Through this door in a cabinet's side, a fitter reaches the robot controller and plugs in the arm. Measured from the frame's front (y) and the floor (z), the opening runs from a post ending at y = 70 to one that covers y = 540 to 600, under a rail at z = 820 and down to a shelf at z = 298; the next side panel begins at y = 571. Two hinges have their pins at y = 76, and leaves with M5 threads at y = 100, z = 417 ± 14 and 697 ± 14, while a flush latch with an 84 x 130 mm body sits at y = 464, z = 560, with M3 threads behind the sheet at y = 524, z = 560 ± 20. It needs an M6 earth stud; 60 a year.

A flat sheet is enough, because the door can close against the face of the far post. It runs from y = 80, clear of the hinge pins, to y = 568. That overlaps the post by 28 mm, which serves as the stop, and leaves 3 mm to the next panel. In height it covers z = 297 to 818, 2 mm under the rail.

I take 5052 sheet of 2.28 mm; at 488 x 521 mm the door weighs about 1.5 kg, little for two hinges. The latch drops through a window 0.6 mm larger than its body and is held by two M3 screws. Four 5.5 mm holes take the hinge screws, and a 6 mm hole the earth stud, placed low and near the hinges so that its lead moves little. Everything is laser-cut in one pass; the edges are broken on the router before anodising, which leaves the stud's patch bare.

The part in FreeCAD (millimetres):

```python
"""Door, drawn flat: x is the cabinet's y from the frame's front, y is its height z above the floor, and z = 0 is the inner face, which meets the post."""

import FreeCAD as App
import Part
from FreeCAD import Vector

CLEAR = {3: 3.4, 4: 4.5, 5: 5.5, 6: 6.6, 8: 9.0, 10: 11.0, 12: 13.5}
PANEL = 2.28
BEAM_H = 90
RAIL_H = 60
Z_UNDER = 115
Z_FRAME = Z_UNDER + BEAM_H
Z_TOP = 880
Y_MID = 570
PANEL_Z, DOOR_Z = (Z_FRAME + 2, Z_TOP - RAIL_H - 2), 297
DOOR_Y = (80, Y_MID - 2)
HINGE_Z = (417, 697)
HINGE_Y = 76
LATCH = dict(y=464, z=560, width=84, height=130, screws=(60, 20))
STUD = dict(d=6)  # a clinch stud, flush outside, for each sheet's earth lead
STUDS = {"Door": (115, 340)}  # on each sheet as it is drawn


def rounded_plate(u, v, width, height, thickness, corner):
    """A plate centred on (u, v) with rounded corners, from z = 0 up."""
    box = Part.makeBox(width, height, thickness, Vector(u - width / 2, v - height / 2, 0))
    return box.makeFillet(corner, [e for e in box.Edges if e.BoundBox.ZLength > thickness / 2])


def sheet(x, y, thickness, corner=3, holes=(), windows=()):
    """A rectangular blank between those bounds with round holes (x, y, d) and windows (x, y, width, height)."""
    blank = rounded_plate(sum(x) / 2, sum(y) / 2, x[1] - x[0], y[1] - y[0], thickness, corner)
    tools = [Part.makeCylinder(d / 2, thickness + 2, Vector(u, v, -1)) for u, v, d in holes]
    for u, v, width, height in windows:
        tools.append(rounded_plate(u, v, width, height, thickness + 2, 3).translated(Vector(0, 0, -1)))
    return blank.cut(tools)


def stud_hole(sheet):
    return (*STUDS[sheet], STUD["d"])


HINGE_ROWS, HINGE_LEAF_SCREW = (-14, 14), 24
DOOR_SCREWS = [(HINGE_Y + HINGE_LEAF_SCREW, z + v) for z in HINGE_Z for v in HINGE_ROWS]
LATCH_SCREWS = [(LATCH["screws"][0], side * LATCH["screws"][1]) for side in (-1, 1)]


def door(thickness):
    holes = [(y, z, CLEAR[5]) for y, z in DOOR_SCREWS] + [(LATCH["y"] + y, LATCH["z"] + z, CLEAR[3]) for y, z in LATCH_SCREWS] + [stud_hole("Door")]
    return sheet(DOOR_Y, (DOOR_Z, PANEL_Z[1]), thickness, holes=holes, windows=[(LATCH["y"], LATCH["z"], LATCH["width"] + 0.6, LATCH["height"] + 0.6)])


thickness = PANEL

result = door(thickness)
Part.show(result)
```
